One wheel of a hobby car needs its axle: 200,000 a year. All positions run from the axle's outer end.

- Wheel: 1.99 mm bore up to 4.6 mm. A lip with a 1.4 mm hole stops the axle's tip.
- Outer bearing: 4.8 to 9.6 mm, 2.2 mm bore.
- Loose thrust collar: 9.8 to 12.3 mm, 2.15 mm bore.
- Gear: 14.2 to 20.3 mm, 1.99 mm bore.
- Inner bearing: 24.8 to 29.6 mm, 2.2 mm bore.

Collar and gear have 0.3 mm lead-ins at 45 degrees and must stop at these places without measuring. The gear comes on from the inner end, the rest of the outer pieces from the outer end. Wheel and gear are acetal and must not slip at 51 N mm, the torque when a child holds the wheel. The car's middle is at 33.7 mm, where the opposite axle's room begins.

Collar and gear both need a stop, and the gap between them has room for one that serves both. The axle is C45 wire, 2 mm across and 30 mm long, upset in a header to a 2.5 mm shoulder from 12.2 to 14.2 mm. Its 45 degree cones seat in the lead-ins of collar and gear, which sets both positions.

Two straight knurls, 0.5 to 4.1 mm and 14.7 to 19.8 mm, have crests of 2.06 mm that bite into the 1.99 mm bores. The same crests still pass through the collar and the outer bearing. Between the knurls, and at the inner end, the axle stays smooth where it runs.

Both ends have 0.3 mm chamfers. They start the pieces, and the outer one meets the wheel's lip. At 51 N mm the shear at the knurl roots is about 36 MPa, which is low for this steel. The grip in the acetal is the closer limit. The bores stretch by about 1 %, so the 12 crests bite some 0.025 mm deep. On the wheel's knurl, the shorter at 3.6 mm, they press with about 46 MPa. Acetal yields at about 65 MPa, and friction helps, so both pieces hold. Tumbling and nickel plating finish it.

CAD program (FreeCAD, mm):

```python
"""Axle. Outer end on z = 0; smooth where it runs in the sleeves."""

import math

import FreeCAD as App
import Part
from FreeCAD import Vector

GEAR_T = 1.6
PINION_L = 4.5
AXLE_D, AXLE_L, AXLE_CHAMFER = 2, 30, 0.3
SHOULDER_D = 2.5
KNURL_TEETH, KNURL_CREST_D, KNURL_ROOT_D, KNURL_INSET = 12, 2.06, 1.94, 0.5  # straight knurl, pitch 0.5, inside wheel and gear
PRESS_BORE = AXLE_D - 0.01  # gear and wheel: only the crests bite, which stretches the acetal by 1 %
COLLAR_BORE = AXLE_D + 0.15  # slips over the wheel's knurl
LIP_T = 0.3  # the wheel's mouth narrows to a seat for the axle's pointed end
LEAD_IN = 0.3
END_PLAY = 0.4
HUB_L = 4.9
SLEEVE_L = 4.8
SPACER_L = 2.5
MOTOR_Y = 18.7
OUTER_SLEEVE_Y = 26.5
COLLAR_Y = OUTER_SLEEVE_Y - (SLEEVE_L + END_PLAY) / 2
WHEEL_Y = OUTER_SLEEVE_Y + (SLEEVE_L + END_PLAY) / 2 + HUB_L
GEAR_Y = MOTOR_Y + GEAR_T / 2
AXLE_Y = WHEEL_Y - LIP_T
AXLE_KNURLS = [(KNURL_INSET, HUB_L - LIP_T - KNURL_INSET), (AXLE_Y - GEAR_Y + KNURL_INSET, AXLE_Y - GEAR_Y + GEAR_T + PINION_L - KNURL_INSET)]
SHOULDER_FROM = AXLE_Y - COLLAR_Y + SPACER_L - LEAD_IN + (SHOULDER_D - COLLAR_BORE) / 2
SHOULDER_TO = AXLE_Y - GEAR_Y + LEAD_IN - (SHOULDER_D - PRESS_BORE) / 2


def knurl(start, end):
    """A straight knurl on a 2 mm shaft along z, as rolled: the length that it takes the place of, and its teeth."""
    blank = Part.makeCylinder(KNURL_CREST_D / 2, end - start, Vector(0, 0, start))
    points = []
    for k in range(2 * KNURL_TEETH):
        r = (KNURL_ROOT_D if k % 2 else KNURL_CREST_D) / 2
        angle = math.pi * k / KNURL_TEETH
        points.append(Vector(r * math.cos(angle), r * math.sin(angle), start))
    teeth = Part.Face(Part.makePolygon(points + points[:1])).extrude(Vector(0, 0, end - start))
    return blank, teeth


def axle_profile():
    """Radius and height round the axle's half section: pointed ends, and the shoulder between its two cones."""
    r, end_r, rise = AXLE_D / 2, AXLE_D / 2 - AXLE_CHAMFER, (SHOULDER_D - AXLE_D) / 2
    return [(0, 0), (end_r, 0), (r, AXLE_CHAMFER), (r, SHOULDER_FROM - rise), (r + rise, SHOULDER_FROM), (r + rise, SHOULDER_TO), (r, SHOULDER_TO + rise),
            (r, AXLE_L - AXLE_CHAMFER), (end_r, AXLE_L), (0, AXLE_L)]


knurls = [knurl(start, end) for start, end in AXLE_KNURLS]
profile = [Vector(r, 0, z) for r, z in axle_profile()]
axle = Part.Face(Part.makePolygon(profile + profile[:1])).revolve(Vector(0, 0, 0), Vector(0, 0, 1), 360)
for blank, teeth in knurls:
    axle = axle.cut(blank).fuse(teeth)

result = axle.removeSplitter()
Part.show(result)
```
